Each suspension arm of a six-wheeled vehicle swings on a hollow steel journal inside an aluminium housing. Two equal bearings, one pushed in from either end, carry it.

- Housing: bore 88 mm, 116 mm long, end faces 104 mm across. Grease enters through an M6 hole, 40 mm from one end.
- Journal: ground, 79.85 mm.
- Thrust: a shoulder on the journal runs against one end, and a washer 100 mm across against the other. Shoulder and washer stand 124.4 mm apart.
- Movement: 29° of swing, slow and endless in number.
- Worst loads on one bearing: 46 kN radial, 4.3 kN axial.
- Mud and water outside a seal; greased by hand.
- 300 a year.

Slow swinging under shock, with hand greasing, suits a plain bearing better than rollers, which would dent their tracks over so small an angle. Phosphor bronze runs well on a ground steel journal.

The length is limited by the grease hole, which begins 37 mm from the housing's end. At 35 mm the bush leaves it open, and grease reaches the inner ends of both bushes from the gap between them. A plain bore wouldn't bring it to the loaded side: the journal is pressed against that side, and 29° moves its face only 20 mm round. So twelve straight grease grooves run along the bore, evenly spaced, 3 mm wide and 1 mm deep, open to the gap and ending 5 mm short of the flange's outer face. They leave 18 mm between them, so that in a full swing every spot of the journal's loaded face passes over one. The pressure is 46,000/(80·35) = 16 MPa, fair for bronze that swings slowly. The grooves take about a seventh of the bore and raise it to some 19 MPa, which is still fair.

The bore is 80 mm, for 0.15 mm of play as turned. The outside is 88.1, a press fit, with a 1 mm chamfer to start it. A flange 100 mm across and 4 thick takes the side thrust at 4,300/2,540 = 1.7 MPa, and stops the bush as it is pressed home. Housing and two flanges make 124 mm, which leaves 0.4 mm of end float between shoulder and washer.

The part in CadQuery (millimetres):

```python
"""Pivot bush."""

import cadquery as cq

HOUSING_BORE = 88
JOURNAL = 80
BUSH_L = 35
BUSH_FLANGE = (100, 4)
GROOVES, GROOVE, GROOVE_STOP = 12, (3, 1), 5  # grease grooves: count, width and depth, and how far short of the flange's outer face they end

BUSH_SEAT = HOUSING_BORE + 0.1
BUSH = [
    (JOURNAL / 2, -BUSH_FLANGE[1] + 0.5),
    (JOURNAL / 2 + 0.5, -BUSH_FLANGE[1]),
    (BUSH_FLANGE[0] / 2 - 0.5, -BUSH_FLANGE[1]),
    (BUSH_FLANGE[0] / 2, -BUSH_FLANGE[1] + 0.5),
    (BUSH_FLANGE[0] / 2, 0),
    (BUSH_SEAT / 2, 0),
    (BUSH_SEAT / 2, BUSH_L - 1),
    (BUSH_SEAT / 2 - 1, BUSH_L),
    (JOURNAL / 2 + 0.5, BUSH_L),
    (JOURNAL / 2, BUSH_L - 0.5),
]

piece = cq.Workplane("XZ").polyline(BUSH).close().revolve(360, (0, 0), (0, 1))

groove_end = GROOVE_STOP - BUSH_FLANGE[1]
grooves = (
    cq.Workplane("XY", origin=(0, 0, groove_end))
    .polarArray(JOURNAL / 2, 0, 360, GROOVES)  # open at the inner end, where the grease comes in
    .rect(2 * GROOVE[1], GROOVE[0])
    .extrude(BUSH_L - groove_end + 1)
)

result = piece.cut(grooves)
```
